This is the fixed foot of a heavy robot arm on an oily workshop floor; 3,000 are needed a year, and it must pass a tilting moment of 20 kN m and the drive's twist of 9.8 kN m into the concrete. Measured from the floor and the upright turning axis, it carries a reducer at 200 mm height (330 mm pilot, twelve M16 on a 270 mm circle, old grease leaving at 135 mm radius), cables that rise through the middle, and a 300 × 176 mm connector panel 440 mm behind the axis. A stop pawl pivots on a pin, 30 mm thick in the base, 262 mm behind the axis at 208 mm height and, swung 55° either way, strikes a 40 × 40 × 100 mm crush box 94 mm from its pivot with up to 134 kN, while the pin that pushes it passes at 355 mm radius, down to 211 mm.

The brief asks for a stiff block with a cable room inside, which suits cored sand casting in cast iron.

- **Floor:** the underside is relieved by 4 mm, so only four milled feet touch. All eight M20 bolts pass through these feet. Tilting sideways, the worst bolt sees 20 kN m × 250 / (4 × 250² + 4 × 215²) = 11.5 kN; tilting diagonally, about 14 kN. The 150 mm high block is notched at its corners to give the bolts room.
- **Reducer seat:** a round collar rises to 208 mm, with the 330 mm pilot bored 8 mm deep. Bosses under the roof keep the M16 threads blind.
- **Stops:** each crush box lies on a milled ledge against a 42 mm high lug, which covers its full end. A web joins each lug to the collar.
- **Services:** a box at the rear takes the panel and opens into the hollow block, whose walls are 18 mm. The grease leaves through a drilled way and a boss on the collar. Equipment is bolted to the sides of the rear box, at two M12 threads each. The top has none: the pawl sweeps 3 mm above it, and anything bolted there would stop it short of its crush box.

The model, in CadQuery:

```python
"""Base."""

import math
import cadquery as cq

STOCK = 3  # machining stock on castings
LEAD_IN, LEAD_IN_ANGLE = 0.8, 30  # chamfer at the mouth of each bore of a seat, and its angle to the axis
LEAD_IN_DEPTH = LEAD_IN / math.tan(math.radians(LEAD_IN_ANGLE))
PITCH = {3: 0.5, 4: 0.7, 5: 0.8, 6: 1, 8: 1.25, 10: 1.5, 12: 1.75, 16: 2}
HOLD_DOWN = 7  # reamed holes by which fitted screws locate a casting on the mill's plate, from either side
MAIN_DOWEL = 12  # ISO 2338, twice as long as thick


def across_x(x, y=0, z=0, way=1):
    return cq.Plane((x, y, z), (0, 1, 0), (way, 0, 0))


def across_y(y, x=0, z=0, way=-1):
    return cq.Plane((x, y, z), (1, 0, 0), (0, way, 0))


def across_z(z, x=0, y=0, way=1):
    return cq.Plane((x, y, z), (1, 0, 0), (0, 0, way))


def polar(radius, angle):
    return radius * math.cos(math.radians(angle)), radius * math.sin(math.radians(angle))


def ring(count, circle):
    """Points of a bolt circle; the first lies half a step off the axis."""
    return tuple(polar(circle / 2, 180 / count + 360 * k / count) for k in range(count))


def corners(width, height, u=0, v=0):
    return tuple((u + i * width / 2, v + j * height / 2) for i, j in ((1, 1), (-1, 1), (-1, -1), (1, -1)))


def outline(at, points):
    """A closed wire in the plane `at`, through corners (u, v) or (u, v, radius)."""
    spots, marks = [cq.Vector(p[0], p[1]) for p in points], []
    for k, point in enumerate(points):
        here, radius = spots[k], point[2] if len(point) > 2 else 0
        if not radius:
            marks.append([here])
            continue
        back, on = (spots[k - 1] - here).normalized(), (spots[(k + 1) % len(spots)] - here).normalized()
        half = back.getAngle(on) / 2
        marks.append([
            here + back * (radius / math.tan(half)),
            here + (back + on).normalized() * (radius / math.sin(half) - radius),
            here + on * (radius / math.tan(half)),
        ])
    wire = cq.Workplane(at).moveTo(marks[0][-1].x, marks[0][-1].y)
    for mark in marks[1:] + marks[:1]:
        wire = wire.lineTo(mark[0].x, mark[0].y)
        if len(mark) == 3:
            wire = wire.threePointArc(mark[1], mark[2])
    return wire.close()


def oblong(at, width, height, radius=0, u=0, v=0):
    return outline(at, [(*p, radius) for p in corners(width, height, u, v)])


def spin(at, profile):
    """Revolves corners (radius, z) or (radius, z, fillet) about the plane's normal."""
    return outline(cq.Plane(at.origin, at.xDir, at.yDir * -1), profile).revolve(360, (0, 0, 0), (0, 1, 0))


class Holes:
    """A pattern drilled into the plane `at`. A tapped hole's depth is that of its thread; sink: a counterbore's diameter and depth."""

    def __init__(self, name, at, points, d, depth, tapped=False, through=False, sink=()):
        self.name, self.at, self.points = name, at, points
        self.d, self.depth = d, depth
        self.tapped, self.through, self.sink = tapped, through, sink

    @property
    def drill(self):
        return self.d - PITCH[self.d] if self.tapped else self.d

    @property
    def drilled(self):
        return self.depth + (2 * PITCH[self.d] if self.tapped and not self.through else 0)


class Seat:
    """A face machined out to the diameter `face`, and bores (diameter, depth) below it."""

    def __init__(self, name, at, face, bores):
        self.name, self.at, self.face, self.bores = name, at, face, bores


def drill(body, *patterns):
    for holes in patterns:
        r, core = holes.d / 2, holes.drill / 2
        mouth = [(holes.sink[0] / 2, 0.5), (holes.sink[0] / 2, -holes.sink[1]), (r, -holes.sink[1])] if holes.sink else [(r, 0.5)]
        under = [(core, -holes.depth), (core, -holes.drilled)] if holes.drilled > holes.depth else []
        tip = holes.drilled + (0 if holes.through else core * math.tan(math.radians(31)))
        tool = spin(cq.Plane.XY(), [(0, 0.5), *mouth, (r, -holes.depth), *under, (0, -tip)]).val()
        body = body.cut(cq.Workplane(holes.at).pushPoints(holes.points).eachpoint(lambda loc: tool.moved(loc), True))
    return body


def machine(body, *seats):
    for seat in seats:
        profile = [(0, STOCK + 1), (seat.face / 2, STOCK + 1), (seat.face / 2, 0)]
        top = 0
        for d, depth in seat.bores:
            profile += [(d / 2 + LEAD_IN, -top), (d / 2, -top - LEAD_IN_DEPTH), (d / 2, -depth)]
            top = depth
        body = body.cut(spin(seat.at, [*profile, (0, -top)]))
    return body


J1_CARRIER, J1_CARRIER_SCREWS = 330, (12, 270, 16)  # count, circle, thread
J1_FACE = 200
GREASE_WAY, OUTLET, J1_DRAIN_ANGLE, J1_DRAIN_RADIUS = 14, 12, 60, J1_CARRIER_SCREWS[1] / 2

# the crush box bears the drive's peak torque; in a crash it folds at a steady force, and is renewed
CRUSH_LENGTH, CRUSH_SCREW, CRUSH_SETBACK = 100, 10, 14  # setback of the screw, from the tail
BASE_LENGTH, BASE_WIDTH, BASE_PLATE, BASE_BLOCK, BASE_TOP, BASE_ROOF, BASE_RELIEF = 660, 610, 45, 150, 208, 164, 4
BASE_NOTCH, BASE_WALL = 135, 18
BOX_BACK, BOX_WIDTH, BOX_TOP = -440, 330, 205
PANEL_PLANE = across_x(BOX_BACK, 0, 106, way=-1)
PANEL_OPENING = (256, 132)
BASE_SEAT = Seat("J1 carrier seat", across_z(BASE_TOP), 455, ((J1_CARRIER, BASE_TOP - J1_FACE),))
BASE_THREADS = Holes("J1 carrier screws", across_z(J1_FACE), ring(*J1_CARRIER_SCREWS[:2]), J1_CARRIER_SCREWS[2], 27, tapped=True)
OUTLET_RADIUS, DRAIN_DROP, DRAIN_D = 234, 16, 10  # the J1 grease leaves through a boss on the collar
OUTLET_PLANE = cq.Plane(
    (*polar(OUTLET_RADIUS, J1_DRAIN_ANGLE), J1_FACE - DRAIN_DROP),
    (*polar(1, J1_DRAIN_ANGLE + 90), 0),
    (*polar(1, J1_DRAIN_ANGLE), 0),
)
J1_OUTLET = Holes("J1 grease outlet", OUTLET_PLANE, ((0, 0),), OUTLET, 16, tapped=True)
J1_DRAIN = Holes("grease drain", BASE_THREADS.at, (polar(J1_DRAIN_RADIUS, J1_DRAIN_ANGLE),), GREASE_WAY, DRAIN_DROP + DRAIN_D / 2 + 1)
J1_DRAIN_WAY = Holes("grease way", J1_OUTLET.at, ((0, 0),), DRAIN_D, OUTLET_RADIUS - J1_DRAIN_RADIUS)
BASE_DOWEL = Holes("dowel", across_z(J1_FACE), ((J1_CARRIER_SCREWS[1] / 2, 0),), MAIN_DOWEL, MAIN_DOWEL + 1)  # takes half of a pressed dowel
# one stands on each side of a joint: at the joint's zero the two pins of the mastering gauge go into them
BASE_ZERO = Holes("mastering hole", across_y(228, 0, 197, 1), ((0, 0),), 5, 7)
BASE_FEET = corners(520, 424)
FLOOR_HOLES = Holes("M20 floor bolts", across_z(BASE_PLATE), corners(580, 430) + corners(480, 500), 24, BASE_PLATE, through=True, sink=(44, 2))
PANEL_THREADS = Holes("panel screws", PANEL_PLANE, corners(280, 156), 6, 12, tapped=True)
BASE_HOLES = Holes("hold-down holes", across_z(BASE_BLOCK), corners(280, 520), HOLD_DOWN, BASE_WALL, through=True)
CLAMP_SCREWS = ((-26, 0), (26, 0))
BASE_CLAMP_THREADS = [Holes("harness clamp", cq.Plane((-270, y, BASE_BLOCK - BASE_WALL), (0, 1, 0), (0, 0, -1)), CLAMP_SCREWS, 6, 12, tapped=True) for y in (-20, -92)]
# equipment goes on the connector box's sides only: the pawl sweeps 3 mm above its top
BOX_SIDE_PADS = [Holes("equipment pad", across_y(way * (BOX_WIDTH / 2 - 2.5), -377, 109, way), ((0, -30), (0, 30)), 12, 20, tapped=True) for way in (-1, 1)]
EARTH_SEAT = Seat("bare face for the earth lug", across_z(BASE_ROOF + 2, -145, 84, -1), 44, ())
BASE_EARTH = Holes("earth screw", EARTH_SEAT.at, ((0, 0),), 6, 12, tapped=True)
PAWL = (205, 50, 40)
PAWL_SWING = 55
PAWL_STRIKE = 94
PAWL_SHANK, PAWL_SOCKET = 30, 44
PAWL_SEAT = Seat("pawl boss", cq.Plane((-262, 0, BASE_TOP), (-1, 0, 0), (0, 0, 1)), 82, ((PAWL_SHANK, PAWL_SOCKET + 1),))
J1_STOP_PLANES = {
    way: cq.Plane(
        PAWL_SEAT.at.location
        * cq.Location((0, 0, 0), (0, 0, 1), way * PAWL_SWING)
        * cq.Location((PAWL_STRIKE, way * (PAWL[1] / 2 + CRUSH_LENGTH), 0))
        * cq.Location((0, 0, 0), (0, 0, 1), -way * 90)
    )
    for way in (-1, 1)
}
J1_CRUSH_THREADS = [Holes("crush box screw", at, ((CRUSH_SETBACK, 0),), CRUSH_SCREW, 2 * CRUSH_SCREW + 1, tapped=True) for at in J1_STOP_PLANES.values()]
LUG_LENGTH, LUG_HEIGHT, LUG_LEDGE, LUG_SIDE = 70, 42, 36, 30
LUG_CUT = (LUG_LEDGE + 4, 2 * LUG_SIDE + 8)  # ledge and face of the lug are milled


def base_cross(at, inset):
    """The raised block, with its corners left out for the floor bolts."""
    x, y = BASE_LENGTH / 2 - 4 - inset, BASE_WIDTH / 2 - 4 - inset
    quarter = [(x, y - BASE_NOTCH, 22), (x - BASE_NOTCH, y - BASE_NOTCH, 30), (x - BASE_NOTCH, y, 22)]
    return outline(at, [(i * u, j * v, r) for i, j in ((1, 1), (-1, 1), (-1, -1), (1, -1)) for u, v, r in quarter[::i * j]])


def base_skin():
    under = across_z(BASE_RELIEF)
    base = base_cross(under, 0).extrude(BASE_BLOCK - BASE_RELIEF, taper=2).faces(">Z").edges().fillet(12)
    base = base.union(spin(cq.Plane.XY(), [
        (0, BASE_BLOCK - 20), (256, BASE_BLOCK - 20), (254, BASE_BLOCK + 4, 4),
        (230, BASE_BLOCK + 18, 25), (226, BASE_TOP + STOCK), (0, BASE_TOP + STOCK),
    ]))
    base = base.union(
        oblong(under, BASE_LENGTH, BASE_WIDTH, 35).extrude(BASE_PLATE - BASE_RELIEF, taper=2).faces(">Z").edges().fillet(2)
    )
    # connector box
    base = base.union(
        oblong(under, 170, BOX_WIDTH, 22, BOX_BACK + 75).extrude(BOX_TOP - BASE_RELIEF, taper=2).faces(">Z").edges().fillet(10)
    )
    base = base.cut(oblong(PANEL_PLANE, 400, 300).extrude(20))
    for x, y in BASE_FEET:
        base = base.union(oblong(across_z(BASE_RELIEF, x, y, -1), 124, 124, 25).extrude(BASE_RELIEF, taper=5))
    for angle in (-90, 0, 90):
        base = base.union(
            oblong(across_z(BASE_BLOCK - 4), 70, 150, 12, (BASE_WIDTH if angle else BASE_LENGTH) / 2 - 58)
            .extrude(9, taper=8)
            .faces(">Z").edges().fillet(2)
            .rotate((0, 0, 0), (0, 0, 1), angle)
        )
    base = base.union(
        cq.Workplane(PAWL_SEAT.at).workplane(offset=STOCK)
        .circle((PAWL_SEAT.face - 6) / 2)
        .extrude(BASE_BLOCK - BASE_TOP - 2 * STOCK)
    )
    base = base.union(cq.Workplane(J1_OUTLET.at).circle(12).extrude(-14).edges("%CIRCLE").fillet(1.5))
    for way, at in J1_STOP_PLANES.items():  # stop lugs, each on a web that joins it to the collar
        for front, near, far, top in ((LUG_LEDGE, 56, 26, -STOCK), (LUG_LEDGE, 26, 11, STOCK), (STOCK, 25, 11, LUG_HEIGHT)):
            plan = [(u, way * v, 3) for u, v in ((front, -near), (front, LUG_SIDE), (-LUG_LENGTH, LUG_SIDE), (-LUG_LENGTH, -far))]
            base = base.union(outline(at, plan).extrude(BASE_BLOCK - BASE_WALL - BASE_TOP - top).translate((0, 0, top)))
    base = base.cut(oblong(across_x(BASE_LENGTH / 2 + 1), 46, 130, 8).extrude(-40))  # slot in the front wall
    base = base.cut(
        base_cross(under, BASE_WALL).extrude(BASE_BLOCK - BASE_RELIEF - BASE_WALL, taper=2).faces(">Z").edges().fillet(10)
    )
    base = base.cut(spin(cq.Plane.XY(), [
        (0, 100), (215, 100), (205, BASE_ROOF, 15), (103, BASE_ROOF), (100, BASE_TOP + STOCK), (0, BASE_TOP + STOCK),
    ]))
    for x, y in BASE_THREADS.points:  # bosses keep the threads blind
        base = base.union(
            cq.Workplane(across_z(BASE_ROOF, x, y, -1)).circle(18).extrude(8, taper=10).faces("<Z").edges().fillet(3)
        )
    return base


def base_tunnel():
    """The connector box's room and the cable way from it."""
    room = oblong(across_x(BOX_BACK - 10, 0, 106, way=-1), *PANEL_OPENING, 15).extrude(-135).faces("<X or >X").edges().fillet(5)
    return room.union(oblong(across_x(BOX_BACK + 100, 0, 87), 250, 86, 15).extrude(56))


base = base_skin().cut(base_tunnel())
for at in J1_STOP_PLANES.values():
    base = base.cut(oblong(at, *LUG_CUT, 0, LUG_CUT[0] / 2).extrude(LUG_HEIGHT))
base = machine(base, BASE_SEAT, PAWL_SEAT, EARTH_SEAT)
base = drill(
    base, BASE_THREADS, FLOOR_HOLES, PANEL_THREADS, *BOX_SIDE_PADS, BASE_HOLES, *BASE_CLAMP_THREADS,
    BASE_DOWEL, BASE_ZERO, BASE_EARTH, *J1_CRUSH_THREADS, J1_DRAIN, J1_OUTLET, J1_DRAIN_WAY,
)

result = base
```
